- Foot on the end of a hydraulic ram. Two of them brace a plastering machine between floor and ceiling.
- The ram ends in a shoulder with an M12 male thread, 26 mm long, pointing down. Leave the top 6 mm of thread free.
- Drawn in, the shoulder is 52 mm above the floor. The foot must then clear the floor by at least 15 mm, because the machine rolls on castors.
- Load: 2.0 kN straight down.
- Fresh screed must not be marked: keep the mean pressure under 0.6 MPa.
- Castors swing nearby. Stay within 85 mm of the ram's axis.
- Wet floors, mortar and grit.
- 600 a year.

The floor sets the diameter. With a 76 mm disc, chamfered to 73 mm at the sole and open in the middle for the thread, 2.0 kN presses with 0.49 MPa.

I turn it from a sawn slug of aluminium 6061-T6, tap it M12 right through and anodise it. It weighs about 0.15 kg, a third of the same shape in steel. Wet mortar attacks aluminium, even anodised, so the feet must be rinsed after work.

The disc is 11 mm thick at its rim and rises in a shallow cone to a 24 mm boss, so it is thickest where the ram pushes. The whole foot is 24 mm high. Screwed up to leave 6 mm of thread free, it holds 20 mm of the ram's thread. The thread then ends 4 mm inside the sole and never touches the floor. Drawn in, the sole hangs 22 mm up, which clears the 15 mm asked for.

The part in build123d (millimetres):

```python
"""Foot."""

from build123d import *

FOOT_D = 76
FOOT_T = 11
FOOT_BOSS_D = 24
FOOT_H = 24


def outline(*points, r=0, mode=Mode.ADD):
    """A polygon in the open sketch, its corners rounded to r."""
    turn = sum(a[0] * b[1] - a[1] * b[0] for a, b in zip(points, points[1:] + points[:1]))
    face = Face(Wire.make_polygon(points if turn > 0 else points[::-1]))
    add(face.fillet_2d(r, face.vertices()) if r else face, mode=mode)


def turned(*profile, mode=Mode.ADD):
    """Revolves (diameter, z) points about z."""
    with BuildSketch(Plane.XZ) as section:
        outline(*[(d / 2, z) for d, z in profile])
    revolve(section.sketch, Axis.Z, mode=mode)


FOOT_PROFILE = [(FOOT_D - 3, 0), (FOOT_D, 1.5), (FOOT_D, FOOT_T - 2), (FOOT_D - 4, FOOT_T), (FOOT_BOSS_D, FOOT_T + 3), (FOOT_BOSS_D, FOOT_H - 1), (FOOT_BOSS_D - 2, FOOT_H)]

with BuildPart() as part:
    turned((12, 0), *FOOT_PROFILE, (12, FOOT_H))

result = part.part
```
